A frameless motor in a robot joint needs a body that holds its stator, carries the shaft's rear bearing and the brake, and leads the motor's heat into the cast housing, whose bore is 147 mm here. Taking the rear face of the joint's adapter plate as zero, that plate offers a 110 mm spigot 2 mm high and six M4 threads on a 136 mm circle; the stator's core is 110 mm across from 17 to 45 mm, with windings to 50, bearing 6808 (52 mm outside) lies at 55 to 62, and the brake seats at 64 on a 58 mm register with three M3 screws on a 76 mm circle, holding 6 Nm. Power leads pass outside, so all behind the first 10 mm stays within 122 mm across, and the motor's lead, with a plug up to 21 mm wide, must come out to the rear; 120 are needed a year.

Heat and concentricity both ask for one piece, so stator, rear bearing and brake share a single cup in 6061, which conducts well and turns easily. Its flange is 146.8 mm across and 6 mm thick. It lies in the housing's bore with 0.1 mm of thermal compound all round, and that is the motor's way to cool.

The 110 mm bore fits over the adapter's spigot and runs on to a shoulder at 45 mm, against which the stator is bonded. The can round it is 117 mm outside, a 3.5 mm wall that leaves the power leads their room. The rear wall is 10 mm thick: enough for the bearing's seat and for M3 threads of full depth for the brake.

A notch 22 mm wide and 21 mm deep is milled through rear wall and can. The plug passes straight through it as the stator slides in, so nothing has to be threaded round a corner.

CAD program (CadQuery, mm):

```python
"""Large stator carrier. Heights count from the output end of the joint's housing: the adapter plate's rear face, the brief's zero, lies at z = 66, and the rear is up."""

import cadquery as cq

CLEAR = {3: 3.4, 4: 4.5, 5: 5.5, 6: 6.6, 8: 9.0, 10: 11.0, 12: 13.5}
PLAY = 0.04
SEAT = 0.015
PASTE_GAP = 0.2
LEAD = 0.5  # lead-in chamfers
WINDOW_ANGLE = 270
PILOT = 2
WINDING = 5

throat = 147
tie_circle, tie_screw = 136, 4
window_width, window_inner, window_corner = 22, 38, 6.5
stator, can = 110, 117
seat = 52  # outside of the rear bearing, a 6808
board_circle = 76
z_spline, plate = 60, 6
z_stator = (78, 116)
inner, outer = 120, 130  # the rear wall

flange = throat - PASTE_GAP
boss = seat + 6
z = z_spline + plate
stack = z_stator[1] - WINDING
z_rim = outer + PILOT - 0.5


def half_section(profile):
    """(diameter, z) corners as the face that is revolved about Z."""
    return cq.Workplane("XZ").polyline([(d / 2, h) for d, h in profile]).close()


carrier = half_section([
    (flange, z),
    (flange, z + plate - LEAD), (flange - 2 * LEAD, z + plate),
    (can, z + plate),
    (can, outer - 1), (can - 2, outer),
    (boss - PLAY, outer),
    (boss - PLAY, z_rim - 0.3), (boss - PLAY - 0.6, z_rim),
    (seat - 4, z_rim),
    (seat - 4, outer - 2),
    (seat - SEAT, outer - 2),
    (seat - SEAT, inner + 0.3), (seat - SEAT + 0.6, inner),
    (stator - 3, inner),
    (stator - 3, stack),
    (stator, stack),
    (stator, z + LEAD), (stator + 2 * LEAD, z),
]).revolve(360, (0, 0, 0), (0, 1, 0))

tie_holes = (
    cq.Workplane("XY", origin=(0, 0, z))
    .polarArray(tie_circle / 2, 30, 360, 6)
    .circle(CLEAR[tie_screw] / 2)
    .extrude(plate)
)
board_holes = (
    cq.Workplane("XY", origin=(0, 0, inner))
    .polarArray(board_circle / 2, 0, 360, 3)
    .circle(3 / 2)
    .extrude(outer - inner)
)

# A notch through rear wall and can, down to the stator's stack. The motor's lead goes through it plug first
# as the stator slides in, and stays in sight.
window_depth = outer - z_stator[1] + WINDING + 2
window_length = can / 2 + 2 * window_corner - window_inner
lead_window = (
    cq.Workplane("XY", origin=(0, 0, outer - window_depth))
    .center(window_inner + window_length / 2, 0)
    .rect(window_length, window_width)
    .extrude(window_depth)
    .edges("|Z")
    .fillet(window_corner)
    .rotate((0, 0, 0), (0, 0, 1), WINDOW_ANGLE)
)

result = carrier.cut(tie_holes).cut(board_holes).cut(lead_window)
```
